Hydraulic hoses cross the top of a forklift's mast over a pulley on each side. This part holds one pulley on the end of the mast's steel crown plate. The crown's end face is 63 mm long and 25 high. Take its upper rear corner as the datum: the pulley's axis is 103.5 forward and 75 down. The pulley, 210 across, turns on a stub with a 50 mm shoulder and a spigot of 24.8 x 12, which is to be welded in. The shoulder sits on the side away from the crown. Two filled hoses weigh a few kilograms, and the mast stops with a jolt. 60 a year.

With only a few kilograms to hold, the stub decides the thickness. A flat plate of 15 mm S355 takes the 12 mm spigot in a 25 mm hole and leaves a 3 mm recess behind it for the weld. It is laser cut in one pass, with no bends.

The plate stands upright against the crown's end face and covers all of its length and height, so it can be welded round. From there it runs forward and down to the pulley's axis. Round the hole it keeps at least 30 mm of metal, enough to back the whole 50 mm shoulder. The corners near the axis are rounded by 20 and 30, since hoses move close by. All of it near the axis stays within the pulley's outline.

The part in build123d (millimetres):

```python
"""Pulley bracket.

Drawn flat: x runs forward from the rear face of the truck's body, y up from the floor, and z through the plate.
The crown's upper rear corner lies at x = 1191.5, y = 2970.
"""

from build123d import *

RAIL_X = 1314
RAIL_D = 119
RAIL_REAR = RAIL_X - RAIL_D / 2
MIDDLE_Z = 190
LIFT_L = 2780
ROLLER_W = 23
STUB_HOLE = 25
SHOULDER = 7
RAM_X = 1210
CROWN_T = 25
CROWN_Z = MIDDLE_Z + LIFT_L - CROWN_T
BEAM_X = RAM_X - ROLLER_W / 2 - SHOULDER
PULLEY_AT = (1295, 2895)
SHELF_T = 15
CUT = Mode.SUBTRACT


def holes(d, points, about=(0, 0)):
    with Locations(*[(x + about[0], y + about[1]) for x, y in points]):
        Circle(d / 2, mode=CUT)


def outline(corners):
    """A sketch through corners (x, y) or (x, y, radius)."""
    with BuildSketch() as shape:
        Polygon(*[c[:2] for c in corners], align=None)
        for x, y, r in (c for c in corners if len(c) == 3):
            fillet(shape.vertices().sort_by_distance((x, y, 0))[0], r)
    return shape.sketch


with BuildPart() as part:
    with BuildSketch():
        x, z = PULLEY_AT
        add(outline([(BEAM_X, CROWN_Z + CROWN_T), (BEAM_X, CROWN_Z - 15), (x - 40, z - 45, 20), (x + 45, z - 45, 30), (x + 45, z + 30, 30), (RAIL_REAR + 15, CROWN_Z + CROWN_T)]))
        holes(STUB_HOLE, [PULLEY_AT])
    extrude(amount=SHELF_T)

result = part.part
```
